On top of a servo motor, this frame surrounds the power terminals between a base and a lid, and takes the supply cable. Measured on its lower face from the middle of the lower screws, with x along the motor, four M3 screws at x ±18.5 and y ±22.5 mm clamp it through the base, which is 63 mm square. The lid, 61.5 mm square, is held by four M3 screws at ±26 mm both ways. A cable of up to 13 mm enters from the +y side through an M20 × 1.5 gland with 6 mm of thread and a 22 mm hexagon, in the half where x is negative, since the terminals fill the rest up to 10 mm high. The lid's joint may lie up to 42 mm up. Splashes must stay out, and the frame must be earthed through its screws. 3,000 motors a year use one each.

A small frame with lugs and bosses suits die casting. The die needs no side core: the gland's wall is cast solid, and its hole is drilled and tapped once the face is milled. A380 also carries the earth and the gland's shield contact.

The height is 29 mm: the gland's centre at 15 mm then leaves room for its hexagon above the base and below the lid. The gland's wall is drawn out to 33.3 mm from the middle and milled square, which removes the draft and leaves about 6 mm of metal for the 6 mm thread. The other walls are 3 mm at the top and thicken downward with the draft.

Lugs 4 mm thick take the lower screws from inside, so no head lies outside the seal. The corner bosses for the lid are cored from below to avoid thick metal. Spot faces on the lugs stay bare of paint and carry the earth. A dimple marks the place for a spare gland.

CAD program (CadQuery, mm):

```python
"""Terminal box."""

import math
import cadquery as cq

PITCH = {2.5: 0.45, 3: 0.5, 4: 0.7, 5: 0.8, 6: 1, 20: 1.5}
CLEAR = {2.5: 2.9, 3: 3.4, 4: 4.5, 5: 5.5, 6: 6.6}
POINT = 140  # carbide drills
RUN_OUT = 2  # pitches of core hole under a blind thread
SPOT_DEPTH, SPOT_D = 0.3, 6.5  # spot faces that stay bare of paint and carry the earth
CORE_DRAFT = 3
DEEP_DRAFT = 2
BOX = 62.5
BOX_H = 29
LID = 61.5
BOX_R = 2.5
BOX_DRAFT = 1
BOX_CORE_DRAFT = 1.8
BOX_WALL = 3
LID_SCREWS = 52
CORNER_BOSS = 7
DIMPLE_D = 2
DIMPLE_H = 0.6
BOX_DIMPLE_UP = 16.5
BOX_SCREWS = (37, 45)
LUG_D = 8
LUG_T = 4
LID_THREAD_L = 7.5
RELIEF_D = 4.6
RELIEF_H = 14
GLAND_FACE, GLAND_STOCK = 33.3, 0.7  # the far wall stands out beyond the base, as a pad for the gland
GLAND_X, GLAND_UP = -11, 15  # over the free half of the box
POWER_GLAND = dict(d=20, thread=6, across=22, height=23, cable=13)


def slope(degrees):
    return math.tan(math.radians(degrees))


def corners_of(length, width):
    return [(a * length / 2, b * width / 2) for a, b in ((1, 1), (-1, 1), (-1, -1), (1, -1))]


def rounded(length, width, radius):
    return cq.Sketch().rect(length, width).vertices().fillet(radius)


def blind_hole(d, depth):
    """A drilled hole below z = 0, with the drill's point."""
    return (
        cq.Workplane("XZ")
        .polyline([(0, 0), (d / 2, 0), (d / 2, -depth), (0, -depth - d / 2 / slope(POINT / 2))])
        .close()
        .revolve(360, (0, 0), (0, 1))
    )


def tapped_hole(d, depth, run_out=RUN_OUT):
    """A blind thread below z = 0; the core hole runs on for run_out pitches."""
    core = blind_hole(d - PITCH[d], depth + run_out * PITCH[d])
    return core.union(cq.Workplane("XY").circle(d / 2).extrude(-depth))


LID_HOLES, BOX_FEET = corners_of(LID_SCREWS, LID_SCREWS), corners_of(*BOX_SCREWS)
BOX_DIMPLE = (BOX_DIMPLE_UP * slope(BOX_DRAFT) - BOX / 2, 0, BOX_DIMPLE_UP)  # the centre mark for a spare gland


def dimple():
    return blind_hole(DIMPLE_D, 1).translate((0, 0, 1 + DIMPLE_D / 2 / slope(POINT / 2) - DIMPLE_H))


def box_casting():
    near, wide = LID / 2 - BOX_WALL, BOX / 2 + GLAND_FACE + GLAND_STOCK
    posts = (
        cq.Workplane("XY")
        .pushPoints(LID_HOLES)
        .circle(CORNER_BOSS / 2 + BOX_H * slope(BOX_CORE_DRAFT))
        .extrude(BOX_H, taper=BOX_CORE_DRAFT)
    )
    # drafted lugs, tied to the walls
    reach = near - BOX_SCREWS[1] / 2
    lug_d = LUG_D + 2 * LUG_T * slope(CORE_DRAFT)
    lugs = (
        cq.Workplane("XY")
        .pushPoints(corners_of(BOX_SCREWS[0], BOX_SCREWS[1] + reach))
        .slot2D(reach + lug_d, lug_d, 90)
        .extrude(LUG_T, taper=CORE_DRAFT)
    )
    room = (
        cq.Workplane(cq.Plane(origin=(0, 0, BOX_H), xDir=(1, 0, 0), normal=(0, 0, -1)))
        .placeSketch(rounded(2 * near, 2 * near, 2))
        .extrude(BOX_H, taper=BOX_CORE_DRAFT)
        .cut(posts)
        .cut(lugs)
    )
    # the corner bosses are cored from below
    reliefs = (
        cq.Workplane("XY")
        .pushPoints(LID_HOLES)
        .circle(RELIEF_D / 2)
        .extrude(RELIEF_H, taper=DEEP_DRAFT)
    )
    return (
        cq.Workplane("XY", origin=(0, (wide - BOX) / 2, 0))
        .placeSketch(rounded(BOX, wide, BOX_R))
        .extrude(BOX_H, taper=BOX_DRAFT)
        .cut(room)
        .cut(reliefs)
    )


# the gland's face is milled square
milled = cq.Workplane("XY").box(2 * BOX, BOX, 3 * BOX_H, centered=(True, False, True)).translate((0, GLAND_FACE, 0))

box = (
    box_casting()
    .cut(milled)
    .copyWorkplane(cq.Workplane("XY", origin=(0, 0, LUG_T)))
    .pushPoints(BOX_FEET)
    .cboreHole(CLEAR[3], SPOT_D, SPOT_DEPTH, depth=LUG_T)
)
for x, y in LID_HOLES:
    box = box.cut(tapped_hole(3, LID_THREAD_L).translate((x, y, BOX_H)))

gland_hole = (
    cq.Workplane("XZ", origin=(GLAND_X, GLAND_FACE, GLAND_UP))
    .circle(POWER_GLAND["d"] / 2)
    .extrude(3 * BOX_WALL)
)
box = box.cut(gland_hole)
box = box.cut(dimple().rotate((0, 0, 0), (0, 1, 0), -90).translate(BOX_DIMPLE))

result = box
```
